Two uprights of a router gantry stand 368 mm apart. This part ties them together high up and keeps them from racking.

- Datum: midway between its two fixing points on each upright. Those are holes for M5 screws, 46 mm above and below; the screws reach 10 mm past the upright's face.
- Two guide shafts are clamped between the same uprights and set the same span, so the length must agree within 0.03 mm.
- Racking at 300 N of feed force puts 12.5 N m into each end, in the upright plane of the gantry.
- Moving parts pass 11.5 mm in front, 7.5 mm behind, and 60 mm above and below.
- It is seen from the front, in a dusty workshop.
- Quantity: 800 a year.

Racking bends the beam in its tall direction, so height is worth more than thickness. An extruded 6063 section of 11 x 102 mm clears the moving parts by 2 mm behind, 6 mm in front and 9 mm above and below.

The screws are 92 mm apart, so 12.5 N m pulls on each with only 136 N. They need solid metal, and the section keeps it at top and bottom, where an M5 thread has 3 mm of wall on each side. Between these bands two hollow cells with 2.5 mm walls save weight. The front face has a 1.5 mm recessed panel.

Sawing cannot hold 0.03 mm over 368, so both ends are milled in one set-up and then tapped.

The model, in FreeCAD:

```python
"""Beam."""

import math
import FreeCAD as App
import Part
from FreeCAD import Vector

PITCH = {3: 0.5, 4: 0.7, 5: 0.8, 6: 1, 8: 1.25}  # ISO coarse threads
TAP_DRILL = {3: 2.5, 4: 3.3, 5: 4.2, 6: 5, 8: 6.8}
DRILL_POINT = 140
LEFT_X = -190
RIGHT_X = 178
SPAN = RIGHT_X - LEFT_X
BEAM_T = 11
BEAM_H = 102
BEAM_BAND = 9
BEAM_RECESS = 1.5
BEAM_WALL = 2.5
BEAM_PORT = 46


def tapped(m, screw_in, points, along):
    """A blind thread for a screw that goes in by screw_in."""
    thread = math.ceil(2 * (screw_in + 1.5 * PITCH[m])) / 2
    depth = math.ceil(2 * (thread + 1.7 * PITCH[m])) / 2
    core = TAP_DRILL[m]
    point = core / 2 / math.tan(math.radians(DRILL_POINT / 2))
    tools = []
    for p in points:
        bore = Part.makeCylinder(m / 2, thread, p, along)
        drill = Part.makeCylinder(core / 2, depth, p, along)
        tip = Part.makeCone(core / 2, 0, point, p + along * depth, along)
        tools.append(bore.multiFuse([drill, tip]).removeSplitter())
    return tools


def beam_profile():
    face, panel = -BEAM_T / 2, BEAM_H / 2 - BEAM_BAND
    points = [
        (face, -BEAM_H / 2),
        (-face, -BEAM_H / 2),
        (-face, BEAM_H / 2),
        (face, BEAM_H / 2),
        (face, panel),
        (face + BEAM_RECESS, panel - 1),
        (face + BEAM_RECESS, 1 - panel),
        (face, -panel),
    ]
    points.append(points[0])
    return Part.Face(Part.makePolygon([Vector(-SPAN / 2, y, z) for y, z in points]))


def beam_cells():
    panel = BEAM_H / 2 - BEAM_BAND
    cell = BEAM_T - BEAM_RECESS - 2 * BEAM_WALL
    height = panel - 1 - BEAM_WALL
    cells = []
    for s in (-1, 1):
        corner = Vector(-SPAN / 2, BEAM_RECESS / 2 - cell / 2, s * (panel - 1) / 2 - height / 2)
        box = Part.makeBox(SPAN, cell, height, corner)
        cells.append(box.makeFillet(1, [e for e in box.Edges if abs(e.Length - SPAN) < 1e-6]))
    return cells


BEAM_HOLES = []
for side in (-1, 1):
    ports = [Vector(side * SPAN / 2, 0, s * BEAM_PORT) for s in (-1, 1)]
    BEAM_HOLES += tapped(5, 10, ports, Vector(-side, 0, 0))

beam = beam_profile().extrude(Vector(SPAN, 0, 0))
for tool in beam_cells() + BEAM_HOLES:
    beam = beam.cut(tool)

result = beam.removeSplitter()
Part.show(result)
```
